This is the fixed centre of a drone's outrunner motor: it holds the bearings and the stator and bolts to the arm.

Heights are in mm above the mounting face.

- Four M3 screws on a 19 mm circle come from below and reach 3 mm in.
- Two bearings, 5 x 11 x 5 mm, are bonded in. The lower one occupies 1 to 6, the upper one 9.22 to 14.22. The faces that set them must be true within 0.02 mm.
- The stator, with a 13.54 mm bore, is bonded on from 6 to 13. Its windings hang down to 4, and its 2.3 mm leads leave sideways with their centres at 1.25.
- A bell with a 31 mm bore turns round it from 3.5 up. The bell's inner top is at 16.
- Cooling air must pass from below.
- Load: 25 N upward through the lower bearing, and 0.32 N m.
- 8,000 a year.

Bearings and stator must share one axis, so the base is a turned part, with only its lugs milled and tapped afterwards. I use 7075-T6 for its strong threads, since each M3 screw has only 3 mm.

The tube is 13.5 mm in diameter and 15 mm high, which leaves 1 mm under the bell's top. A 15 mm step ends at 6 and sets the stator's height. Inside, two 11.02 mm seats leave room for the bonding compound. Between them stands a rib bored to 9.8 mm, and its faces, at 6 and 9.22, locate the bearings. The upward thrust pushes the lower bearing against the rib: 25 N on 20 mm² is little over 1 MPa. The tube's wall at the upper seat is 1.24 mm.

The foot is four lugs, 7 mm wide and 3 mm thick, under the windings. Leads and air pass between them.

CAD program (FreeCAD, mm):

```python
"""Motor base."""

import math

import FreeCAD as App
import Part
from FreeCAD import Vector

MOTOR_PCD = 19  # the M3 pattern of 28 mm motors
BASE_T = 3
BASE_LUG_R = 3.5
BASE_HUB_R = 8
TUBE_D, TUBE_STEP_D, TUBE_H, TUBE_BORE = 13.5, 15, 15, 9.8
BEARING_OD = 11
BEARING_W = 5
BEARING_SEAT = BEARING_OD + 0.02  # room for the retaining compound
PRELOAD_GAP = 0.78
BEARING_Z = (1, TUBE_H - PRELOAD_GAP - BEARING_W)
STATOR_Z = 6
LEAD_IN = 0.3


def turned(x, y, angle):
    c, s = math.cos(math.radians(angle)), math.sin(math.radians(angle))
    return x * c - y * s, x * s + y * c


MOTOR_HOLES = [turned(MOTOR_PCD / 2, 0, 45 + 90 * k) for k in range(4)]


def base_foot():
    """The four lugs; the leads and the cooling air pass between them."""
    r = 2.2
    end = MOTOR_PCD / 2
    # centre of the fillet between hub and lug, for a lug along x
    y = BASE_LUG_R + r
    x = math.sqrt((BASE_HUB_R + r) ** 2 - y ** 2)
    phi = math.atan2(y, x)
    hub_x, hub_y = BASE_HUB_R * math.cos(phi), BASE_HUB_R * math.sin(phi)
    middle = math.radians(135) - phi / 2
    mid_x, mid_y = x + r * math.cos(middle), y - r * math.sin(middle)

    edges = []
    for angle in (45, 135, 225, 315):
        def at(px, py, turn=angle):
            return Vector(*turned(px, py, turn), 0)

        edges += [
            Part.Arc(at(hub_x, -hub_y), at(mid_x, -mid_y), at(x, -BASE_LUG_R)).toShape(),
            Part.LineSegment(at(x, -BASE_LUG_R), at(end, -BASE_LUG_R)).toShape(),
            Part.Arc(at(end, -BASE_LUG_R), at(end + BASE_LUG_R, 0), at(end, BASE_LUG_R)).toShape(),
            Part.LineSegment(at(end, BASE_LUG_R), at(x, BASE_LUG_R)).toShape(),
            Part.Arc(at(x, BASE_LUG_R), at(mid_x, mid_y), at(hub_x, hub_y)).toShape(),
            Part.Arc(at(hub_x, hub_y), at(*turned(BASE_HUB_R, 0, 45)), at(hub_x, -hub_y, angle + 90)).toShape(),
        ]
    return Part.Face(Part.Wire(edges))


seat, bore, tube, c = BEARING_SEAT / 2, TUBE_BORE / 2, TUBE_D / 2, LEAD_IN
low, high = BEARING_Z[0] + BEARING_W, BEARING_Z[1]

base = base_foot().extrude(Vector(0, 0, BASE_T))
base = base.multiFuse([
    Part.makeCylinder(TUBE_STEP_D / 2, STATOR_Z - BASE_T, Vector(0, 0, BASE_T)),
    Part.makeCylinder(tube, TUBE_H - c - STATOR_Z, Vector(0, 0, STATOR_Z)),
    Part.makeCone(tube, tube - c, c, Vector(0, 0, TUBE_H - c)),
]).removeSplitter()

for tool in (
    Part.makeCone(seat + c, seat, c),
    Part.makeCylinder(seat, low - c, Vector(0, 0, c)),
    Part.makeCylinder(bore, high - low, Vector(0, 0, low)),
    Part.makeCylinder(seat, TUBE_H - c - high, Vector(0, 0, high)),
    Part.makeCone(seat, seat + c, c, Vector(0, 0, TUBE_H - c)),
):
    base = base.cut(tool)

for x, y in MOTOR_HOLES:
    base = base.cut(Part.makeCylinder(1.5, BASE_T + 2, Vector(x, y, -1)))  # M3

result = base.removeSplitter()
Part.show(result)
```
